If a palletizing robot's waist overruns at full speed, a steel slider with an end face 70 mm wide and 43 high is driven toward the end wall of its trough, and this sacrificial piece between them must stop it. At the slider's normal limit the gap to the wall is 120 mm; the trough is 70.6 mm wide, and at the wall a ledge 16 mm long stands 7 mm above the floor, with 36.5 mm of height over it and an M5 thread 8 mm from the wall. The piece must stand 25 kN from the drive without damage, then absorb about 8.8 kJ within 85 mm at no more than 120 kN, and be cheap to replace; 600 are needed a year.

A spring or rubber block would throw the energy back, and 8.8 kJ is far too much for this room. A thin steel tube that folds up lengthwise absorbs it at a nearly steady force. 8.8 kJ over 80 mm asks for 110 kN.

I use S235 box tube, 50 x 30 x 3 mm, lying on its wide side and cut to the full 120 mm. Its 375 mm² beside the holes yield at about 88 kN, over three times the drive's push, so normal running leaves no mark. After folding 80 mm there are 40 left for the packed folds.

One M5 screw holds it on the ledge. The 9.5 mm hole above, through which the screw's head passes, weakens the tube there, so the first fold starts at the wall. The tube is only sawn and drilled. The 110 kN is calculated for a tube that folds freely, and needs steel that yields at 260 MPa. Half a fold is about 16 mm long, but the trough leaves only 10 mm beside the tube, 7 below it and 6.5 above, so the folds will rub there and may raise the force. One tube from each batch is therefore crushed in a press, inside a block with the trough's section, ledge and cover.

CAD program (CadQuery, mm):

```python
"""Waist crush tube, drawn on end: the trough's wall is at z = 0, the slider comes from +Z, and X points up from the ledge, which is at x = -15."""

import cadquery as cq

WAIST_CRUSH = (50, 30, 3, 120)
CRUSH_LEDGE = 16
CLEARANCE = {3: 3.4, 4: 4.5, 5: 5.5, 6: 6.6, 8: 9, 10: 11, 12: 13.5, 16: 17.5, 20: 22}

wide, high, wall, long = WAIST_CRUSH  # wide: the side that it lies on


def ledge():
    """Where a crush tube lies, and is screwed down, at its fixed end."""
    return cq.Workplane("YZ", origin=(-high / 2, 0, CRUSH_LEDGE / 2))


def crush_holes():
    """The screw's hole, and over it the one for its head, at which the first fold starts."""
    screw = ledge().circle(CLEARANCE[5] / 2).extrude(wall)
    head = ledge().workplane(offset=high - wall).circle(9.5 / 2).extrude(wall)
    return screw.union(head)


bore = (
    cq.Workplane("XY")
    .rect(high - 2 * wall, wide - 2 * wall)
    .extrude(long)
    .edges("|Z")
    .fillet(wall)
)

result = (
    cq.Workplane("XY")
    .rect(high, wide)
    .extrude(long)
    .edges("|Z")
    .fillet(2 * wall)
    .cut(bore)
    .cut(crush_holes())
)
```
